Front of an inset drawer in a nursery chest, 15,000 a year. Measure from its middle, and upward from the drawer box's lower edge.

- Opening: 740 mm wide, from -35 to 210. Gaps of 2 to 4 mm at the sides and above.
- Box sides, 12 mm thick, butt on its inner face centred at ±351.25. Their cams take headed bolts at heights 44 and 108; 6 mm dowels at 76.
- A support strip below the drawer's bottom takes one bolt at +16 and a 6 mm dowel at -16, height 12.5.
- The bottom is 3 mm thick, underside at 20. It reaches 5.5 mm past the inner face and ±350.75 sideways.
- Two handles: M4 screws from inside at ±141 and ±269, height 86.
- Up to 50 N on one handle; a 25 kg child may stand on the top edge.
- Wiped damp.

The bolts and dowels need depth without showing in front. In 15 mm MDF the bolt holes stop at 11.5 mm and the dowel holes at 9 mm, which leaves 3.5 and 6 mm.

At 734 x 242 mm the front has 3 mm of gap at each side and at least 3 above it. The bottom sits in a groove 3.5 mm wide and 6 mm deep. I stop it short of the ends, at 706 mm overall, because a through groove would show in the side gaps. The router leaves its ends round, so the straight part is 702.5 mm long and clears the bottom's corners.

A climbing child puts 245 N on the joints. Standing at one end, on that side's dowel alone, 8 mm deep in the front, that is 245 / (6 x 8) = 5.1 MPa in the board. The handle screws pass through 5 mm holes. Edges are rounded by 1 mm and the whole is lacquered.

CAD program (FreeCAD, mm):

```python
"""Drawer front."""

import FreeCAD as App
import Part
from FreeCAD import Vector

BOARD = 15
THIN = 12
EDGE_R, CORNER_R = 1, 1.5
INNER = 740
FRONT_W = 734
FRONT_H = 242
BOX_UP = 35
GROOVE_Z = 20
GROOVE_W = 3.5
GROOVE_DEEP = 6
BOX_DOWEL_Z = 76
HANDLE_X = 205
HANDLE_CC, HANDLE_HOLE = 128, 5  # standard handle centres, for M4 screws
HANDLE_Z = FRONT_H / 2 - BOX_UP
RUNNER_SPACE = 12.75
BOX_W = INNER - 2 * (RUNNER_SPACE + THIN)
GRID = 32
BOLT_HOLE = 5
BOLT_THREAD = 11
BOX_DOWEL_D = 6
DOWEL_IN = 8
SPARE = 0.5
HANDS = (-1, 1)

SUPPORT_Z = GROOVE_Z - BOARD / 2
BOX_FIX_Z = (BOX_DOWEL_Z - GRID, BOX_DOWEL_Z + GRID)
BOX_JOINTS = [(h * (BOX_W + THIN) / 2, z) for h in HANDS for z in BOX_FIX_Z]
FRONT_JOINTS = [*BOX_JOINTS, (GRID / 2, SUPPORT_Z)]
FRONT_DOWELS = [
    *[(h * (BOX_W + THIN) / 2, BOX_DOWEL_Z) for h in HANDS],
    (-GRID / 2, SUPPORT_Z),
]
HANDLE_SCREWS = [(h * HANDLE_X + s * HANDLE_CC / 2, HANDLE_Z) for h in HANDS for s in HANDS]

INTO = Vector(0, -1, 0)


def holes(panel, spots, d, depth):
    """Holes into the panel from its back face, at y = 0."""
    return panel.cut([Part.makeCylinder(d / 2, depth, Vector(x, 0, z), INTO) for x, z in spots])


def runs_through(edge):
    """Whether the edge runs from one face of the panel to the other."""
    return abs(edge.Vertexes[0].Y - edge.Vertexes[-1].Y) > BOARD / 2


def ease(panel):
    """Rounds the edges of both faces."""
    return panel.makeFillet(EDGE_R, [e for e in panel.Edges if not runs_through(e)])


front = Part.makeBox(
    FRONT_W, BOARD, FRONT_H, Vector(-FRONT_W / 2, -BOARD, HANDLE_Z - FRONT_H / 2)
)
front = front.makeFillet(CORNER_R, [e for e in front.Edges if runs_through(e)])
front = ease(front)

# stopped groove for the bottom
end_x = BOX_W / 2 + GROOVE_DEEP
mid_z = GROOVE_Z + GROOVE_W / 2
top_z = GROOVE_Z + GROOVE_W
low_left, low_right = Vector(-end_x, 0, GROOVE_Z), Vector(end_x, 0, GROOVE_Z)
top_left, top_right = Vector(-end_x, 0, top_z), Vector(end_x, 0, top_z)
outline = Part.Wire(
    [
        Part.LineSegment(low_left, low_right).toShape(),
        Part.Arc(low_right, Vector(end_x + GROOVE_W / 2, 0, mid_z), top_right).toShape(),
        Part.LineSegment(top_right, top_left).toShape(),
        Part.Arc(top_left, Vector(-end_x - GROOVE_W / 2, 0, mid_z), low_left).toShape(),
    ]
)
front = front.cut(Part.Face(outline).extrude(INTO * GROOVE_DEEP))

front = holes(front, FRONT_JOINTS, BOLT_HOLE, BOLT_THREAD + SPARE)
front = holes(front, FRONT_DOWELS, BOX_DOWEL_D, DOWEL_IN + 2 * SPARE)
front = holes(front, HANDLE_SCREWS, HANDLE_HOLE, BOARD)

result = front
Part.show(result)
```
